An operator's thumb needs something comfortable to press when taking a gripper off a robot. The steel tang that it goes on is 3.9 mm thick, 16 mm wide and 6 mm long.

Take the tang's root as datum, x outward, z up from the middle of its thickness. Pressing moves everything 3 mm inward against 33 N. The coupling's round edge lies 6.5 mm inside the root, and the gripper's lid 7.45 mm below the tang's middle; neither may be touched. The part must stay on for good and be easy to spot. It works indoors, in dusty halls. 5,000 a year.

With 33 N under a thumb, the face matters more than strength. It is 20 x 11 mm, and even the 18 x 9 mm that stay flat inside its rounded edge spread the push to about 0.2 MPa. Half of 11 mm, plus draft, still leaves 1.8 mm above the lid.

I mould it in ABS, coloured through in blue so that wear doesn't hide it. It stands 8 mm out from the tang's root and has round corners and 1° of draft. A slot of 3.95 x 16.05 mm, 6 mm deep, takes the tang with 0.05 mm for glue, and leaves a 2 mm face to press on. A thumb laps over that face's 11 mm height, and a sharp edge would dig into it, so the edge has a 1 mm radius all round.

A solid block round that slot would sink at the surface as it cools. Two cores beside the slot, 1.3 mm thick, split each flank into two walls of about 1.1 mm. All cores pull the same way as the slot, so the mould needs no slides.

The part in CadQuery (millimetres):

```python
"""Latch button. The origin is the tang's root, in the middle of its thickness; Z points outward (the brief's x) and X down."""

import math
import cadquery as cq

BOND = 0.05


def tan(degrees):
    return math.tan(math.radians(degrees))


LATCH_T = 3.9
BUTTON = (8, 20, 11)
BUTTON_ROUND = 1  # round the pressed face, where a thumb laps over its edge
TANG = (6, 16)
BUTTON_CORE = (1.3, 3.75)


def pad(length, width, corner, start, end, draft=1.5):
    """A drafted pad with round corners that has these sizes at its end."""
    grow = abs(end - start) * tan(draft)
    sections = []
    for z, more in ((start, grow), (end, 0)):
        section = cq.Sketch().rect(length + 2 * more, width + 2 * more)
        if corner:
            section = section.vertices().fillet(corner + more).reset()
        sections.append(section.moved(cq.Location(cq.Vector(0, 0, z))))
    return cq.Workplane("XY").placeSketch(*sections).loft(ruled=True)


def button_outside():
    outside = pad(BUTTON[2], BUTTON[1], 2.5, 0, BUTTON[0], 1)
    return outside.faces(">Z").edges().fillet(BUTTON_ROUND)


def button_room():
    room = pad(LATCH_T + BOND, TANG[1] + BOND, 0, 0, TANG[0], 0.5)
    core = pad(BUTTON_CORE[0], TANG[1], 0.5, 0, TANG[0], 0.5)
    for x in (-BUTTON_CORE[1], BUTTON_CORE[1]):
        room = room.union(core.translate((x, 0, 0)))
    return room


result = button_outside().cut(button_room())
```
